In a robot joint, the motor shaft's front ball bearing takes the gear's thrust, up to 270 N in both directions. Its outer ring lies against a shoulder at the rear. This part must hold it from the front, without any play, and carry the lip seal that keeps the gear's grease out of the motor.

Datum is the front face of the outer ring (52 mm outside), plus toward the gear. The aluminium carrier round it has a 51.99 mm bore, and ends at +1.5 in a flat face 66 mm across that can take small threads. On the 40 mm shaft a retaining ring, 43 mm across, turns between 0 and 0.8. The seal is 40 × 47 × 4 mm, and its track on the shaft starts at +4.1. The gear leaves a room 79 mm across, up to +26.

We build 800 of these joints a year.

Clamping without play means that the cap must touch the ring before it touches the carrier. Its spigot, 51.96 mm across, is 1.7 mm long where the ring lies 1.5 mm deep. The flange therefore stands 0.2 mm off the carrier, and the screws press the spigot onto the outer ring alone. Flange sealant fills this gap, or grease would creep through it round the lip seal.

That gap is set by the narrowest ring. A standard bearing of this size may be up to 0.12 mm narrower: with a spigot of 1.6 mm the flange would then land on the carrier while the ring still had 0.02 mm of play. At 1.7 mm, 0.08 mm is left for the tolerances of the turned lengths even with the narrowest ring.

Four M2.5 screws on a 60 mm circle are enough, since 270 N of thrust makes 68 N each. The flange is 66 mm across and 2 mm thick.

Inside the spigot the cap is hollow to 48.6 mm, so it clears the bearing's inner ring and the turning retaining ring. Then comes a web 2.9 mm thick with a 42 mm bore. It keeps the pressed-in seal away from those turning parts and puts the lip on its track. The seal's pocket is 47 mm across and 4.3 deep, in a collar with 2 mm of wall.

All of these steps are round, so I turn the cap from 6061 bar and drill it.

CAD program (FreeCAD, mm):

```python
"""Large bearing cap. Clamps the front bearing, which takes the wave generator's thrust both ways (270 N at most); its web keeps the seal off the inner ring.
The brief's datum, the front face of the outer ring, lies at z = 8.5 here; plus is toward the gear in both."""

import math
import FreeCAD as App
import Part
from FreeCAD import Vector

LEAD_IN = 0.5
PLAY = 0.03  # a pilot is so much under its H7 bore
BEARING_FIT = 0.01
CLEAR = {2: 2.4, 2.5: 2.9, 3: 3.4, 4: 4.5, 5: 5.5, 6: 6.6}
BALL_WIDTH = 7
BALL_Z, BALL_SHOULDER = 1.5, 1.7  # the front bearing stands on a shoulder in the carrier: height and width


class CLIP:
    """Retaining ring in front of the bearing's inner ring."""
    z, groove = BALL_Z + BALL_WIDTH, 0.9


class BEARING_CAP:
    """It bears on the outer ring, and stands off the carrier by nip; the ring may be 0.12 narrower."""
    z, nip, thick, screw = 10.2, 0.2, 2, 2.5


class LARGE:
    """The large cartridge's sizes round its front bearing."""
    journal, ball_d, seal_d, seal_width = 40, 52, 47, 4
    land = 3.2  # the journal's length beyond the retaining ring
    track_z = CLIP.z + CLIP.groove + land
    seal_z = track_z + 0.5
    cap_pcd, cap_d = ball_d + 8, ball_d + 14
    ball_seat = (ball_d - BEARING_FIT) / 2


def polar(r, angle):
    return r * math.cos(math.radians(angle)), r * math.sin(math.radians(angle))


def bolt_circle(pcd, count, start=0):
    return [polar(pcd / 2, start + 360 * k / count) for k in range(count)]


def chamfered(points):
    """An outline in which each corner (r, z, c) is broken by c."""
    out = []
    for before, (r, z, *c), after in zip(points[-1:] + points[:-1], points, points[1:] + points[:1]):
        for other in (before, after) if c else ():
            k = c[0] / math.dist(other[:2], (r, z))
            out.append((r + (other[0] - r) * k, z + (other[1] - z) * k))
        if not c:
            out.append((r, z))
    return out


def spin(points):
    """Revolves the half section (r, z) about the z axis."""
    wire = Part.makePolygon([Vector(r, 0, z) for r, z in points + points[:1]])
    return Part.Face(wire).revolve(Vector(0, 0, 0), Vector(0, 0, 1), 360)


def drilled(shape, z, points, d, depth):
    """Holes that go down from z."""
    return shape.cut([Part.makeCylinder(d / 2, depth, Vector(x, y, z - depth)) for x, y in points])


cap_holes = lambda s: bolt_circle(s.cap_pcd, 4, 45)


def bearing_cap_profile(s):
    c, spigot, room, bore, boss = BEARING_CAP, s.ball_seat - PLAY / 2, s.ball_d / 2 - BALL_SHOULDER, s.journal / 2 + 1, s.seal_d / 2 + 2
    top = s.seal_z + s.seal_width + 0.3
    return chamfered([(room, CLIP.z), (spigot, CLIP.z, 0.3), (spigot, c.z), (s.cap_d / 2, c.z, 0.3), (s.cap_d / 2, c.z + c.thick, 0.3), (boss, c.z + c.thick), (boss, top, 0.3),
                      (s.seal_d / 2, top, LEAD_IN), (s.seal_d / 2, s.seal_z), (bore, s.seal_z), (bore, c.z), (room, c.z)])


s = LARGE

cap = spin(bearing_cap_profile(s))
cap = drilled(cap, BEARING_CAP.z + BEARING_CAP.thick, cap_holes(s), CLEAR[BEARING_CAP.screw], BEARING_CAP.thick)

result = cap
Part.show(result)
```
